- Job: holds three carbon brushes and the small electrical parts of a 12 V wiper motor.
- Datum: the shaft's axis, and the top of a 2 mm steel plate (z = 0) that the part lies on. The plate has two 3.1 mm holes at radius 18.5, at 120° and 300°.
- Commutator: 20 mm across; its hooks, 23 mm across, start at z = 11.5.
- Brushes: 5 wide, 7 high and 8 long, at 90°, 150° and 270°, standing from z = 2. Each has a pigtail on top and a spring behind it, 3.9 across and 4.5 long when fitted.
- Two chokes, two capacitors and a breaker, each 6 mm across, stand upright.
- Two M3 screws at radius 21.3, at 30° and 210°, have 5.6 mm heads that must bear on the steel. Leads of 1.6 mm pass them and mustn't touch.
- Three 1.6 mm leads, two of which then pass the screw at 30°, come up through the plate side by side, at radius 19.5 and 0°. Two earth leads are joined to the plate's top at radius 18.5 and 238°.
- Room: 48.6 mm across.
- Hot, with carbon dust; 200,000 a year.

So many seats in one small disc call for a moulding. PA6 with 30% glass insulates and stays stiff near hot brushes.

The base is 48 mm across and 2 mm thick, with a 22.4 mm hole round the commutator. Three box guides hold the brushes with about 0.15 mm of play each side. Each brush slides on a 2.8 mm rail and under two lips. Windows in the base below the lips let the mould form them without slides.

A slot in each guide's roof lets the pigtail follow as the brush wears. A notch beside it hooks the pigtail and holds the brush back 1 mm, so the commutator can go in.

Five cups, 3 mm high, locate the electrical parts. Round each screw the base is open, so the head clamps steel and not plastic. A wall stands there, and a 1.45 mm slot inboard of it pinches the leads clear of the screw.

Two 3 mm pegs go through the plate and are hot-staked, which saves two screws.

The model, in CadQuery:

```python
"""Brush holder, about the shaft's axis. The top of the steel plate that it lies on is at z = -8 here, not at z = 0."""

import math
import cadquery as cq

DRAFT = 2
BEARING = (12, 24, 6)
WIRE_HOLE_R = 19.5
LEAD_D = 1.6
COMM_R = 10
BEARING_Z = -16
BEARING_TOP = BEARING_Z + BEARING[2]
CARRIER_T = 2
BOARD_T, BOARD_R = 2, 24
BOARD_Z = BEARING_TOP + CARRIER_T + BOARD_T
BOARD_SCREWS = (30, 210)
BOARD_SCREW_R = 21.3
WELL_R, WELL_SLOT_X, WELL_SLOT_FLOOR = 3.4, -5.3, BOARD_Z + 3  # the slot pinches the leads that pass the screw, one on another
BOARD_PEGS, BOARD_PEG_D, BOARD_PEG_HEAD = (120, 300), 3, (4.5, 1)
BRUSHES = (90, 150, 270)  # low speed, high speed, common
BRUSH_L, BRUSH_W, BRUSH_H, PIGTAIL_R = 8, 5, 7, 16.5
BRUSH_SPRING = 4.5
GUIDE_RAIL, GUIDE_LIPS_TO, BRUSH_HELD_BACK = 3, 20, 1
CHOKES, CAPACITORS, BREAKER, EARTH_SPOT = (60, 120), (335, 182), 303, 238
CUP_R, CUP_D, CUP_H = 18.5, 6, 3


def box_plan(x0, x1, y0, y1, radius):
    return (
        cq.Sketch()
        .push([((x0 + x1) / 2, (y0 + y1) / 2)])
        .rect(x1 - x0, y1 - y0)
        .reset()
        .vertices()
        .fillet(radius)
    )


def drafted(plan, widest, end, angle=DRAFT):
    """A prism that narrows from its widest height to its end height."""
    return cq.Workplane("XY").placeSketch(plan).extrude(end - widest, taper=angle).translate((0, 0, widest))


def lean(depth, angle=DRAFT):
    return abs(depth) * math.tan(math.radians(angle))


def pin(radius, root, tip, angle=DRAFT):
    """A drafted round boss or core from the height root to the height tip."""
    height = tip - root
    cone = cq.Solid.makeCone(
        radius, radius - lean(height, angle), abs(height), cq.Vector(0, 0, root), cq.Vector(0, 0, height)
    )
    return cq.Workplane(obj=cone)


def around(body, angles, r=0):
    """Copies of the body, moved out by r and turned about z to each angle."""
    copies = [body.translate((r, 0, 0)).rotate((0, 0, 0), (0, 0, 1), angle).val() for angle in angles]
    return cq.Workplane(obj=cq.Compound.makeCompound(copies))


side, back, top = BRUSH_W / 2 + 0.1, BOARD_Z - BOARD_T, BOARD_Z + BRUSH_H + 1.7
holder = pin(BOARD_R, back, BOARD_Z)

# brush guides
guide = drafted(box_plan(COMM_R, BOARD_R - 0.2, -side - 1.6, side + 1.6, 1), BOARD_Z, top, 1)
holder = holder.union(around(guide, BRUSHES))
for start, half in ((COMM_R - 1, GUIDE_RAIL / 2 + 0.2), (GUIDE_LIPS_TO - 0.5, side + 0.1)):  # pigtail's slot, spring's seat
    opening = box_plan(start, COMM_R + BRUSH_L + BRUSH_SPRING + 0.05, -half, half, 0.3)
    holder = holder.cut(around(drafted(opening, top, BOARD_Z, 0.5), BRUSHES))
# the pigtail is hooked in this notch, and holds the brush back until the commutator is in
notch = box_plan(PIGTAIL_R + BRUSH_HELD_BACK - 0.7, PIGTAIL_R + BRUSH_HELD_BACK + 0.6, 0, 2 * BRUSH_W, 0.3)
holder = holder.cut(around(drafted(notch, top, top - 1.8, 1), BRUSHES))

# under the two lips of each brush guide, either side of the rail that the brush slides on
near, far = GUIDE_RAIL / 2 - 0.1, BRUSH_W / 2 + 0.2
for y0, y1 in ((near, far), (-far, -near)):
    window = drafted(box_plan(COMM_R, GUIDE_LIPS_TO, y0, y1, 0.3), back, BOARD_Z + BRUSH_H + 0.2, 0.5)
    holder = holder.cut(around(window, BRUSHES))
holder = holder.cut(pin(COMM_R + 1.2, back, top, 1))

# cups for the chokes, capacitors and breaker
cups = (*CHOKES, *CAPACITORS, BREAKER)
cup_bore = cq.Workplane("XY", origin=(0, 0, BOARD_Z)).circle(CUP_D / 2 + 0.1).extrude(CUP_H)
holder = holder.union(around(pin(CUP_D / 2 + 1.3, BOARD_Z, BOARD_Z + CUP_H), cups, CUP_R))
holder = holder.cut(around(cup_bore, cups, CUP_R))

# a wall round each screw, with a slot inboard
wall_tip = -4 - 2.5 * 2.3 / 2.1  # where the wall's slanting sides would meet, inside the slotted block
wall_plan = (
    cq.Sketch()
    .polygon([(wall_tip, 0), (-1.7, -4.6), (2, -4.6), (2, 4.6), (-1.7, 4.6), (wall_tip, 0)])
    .vertices(">>X[1]")
    .fillet(3)
    .reset()
    .vertices(">X")
    .fillet(0.4)
)
slot_block = drafted(box_plan(-7.2, 0, -2.5, 2.5, 0.5), BOARD_Z, top, 0.6)
wall = drafted(wall_plan, BOARD_Z, top, 0.6).union(slot_block)
holder = holder.union(around(wall, BOARD_SCREWS, BOARD_SCREW_R))
# the screws' heads bear on the steel plate
well = drafted(box_plan(-WELL_R, 6, -WELL_R, WELL_R, 3.2), top, back, 0.6)
holder = holder.cut(around(well, BOARD_SCREWS, BOARD_SCREW_R))
slot_half = (LEAD_D - 0.15) / 2
slot = box_plan(WELL_SLOT_X - slot_half, WELL_SLOT_X + slot_half, -WELL_R, WELL_R, 0.3)
holder = holder.cut(around(drafted(slot, top, WELL_SLOT_FLOOR, 0.6), BOARD_SCREWS, BOARD_SCREW_R))

# wire hole and earth spot
hole = pin(2.6, BOARD_Z, back)
holder = holder.cut(hole.translate((WIRE_HOLE_R, 0.5, 0)))
holder = holder.cut(around(hole, (EARTH_SPOT,), CUP_R))

# moulded pegs with their hot-staked heads
head_d, head_h = BOARD_PEG_HEAD
holder = holder.union(around(pin(BOARD_PEG_D / 2, back, BEARING_TOP, 0.5), BOARD_PEGS, CUP_R))
holder = holder.union(around(pin(head_d / 2, BEARING_TOP, BEARING_TOP - head_h), BOARD_PEGS, CUP_R))

result = holder
```
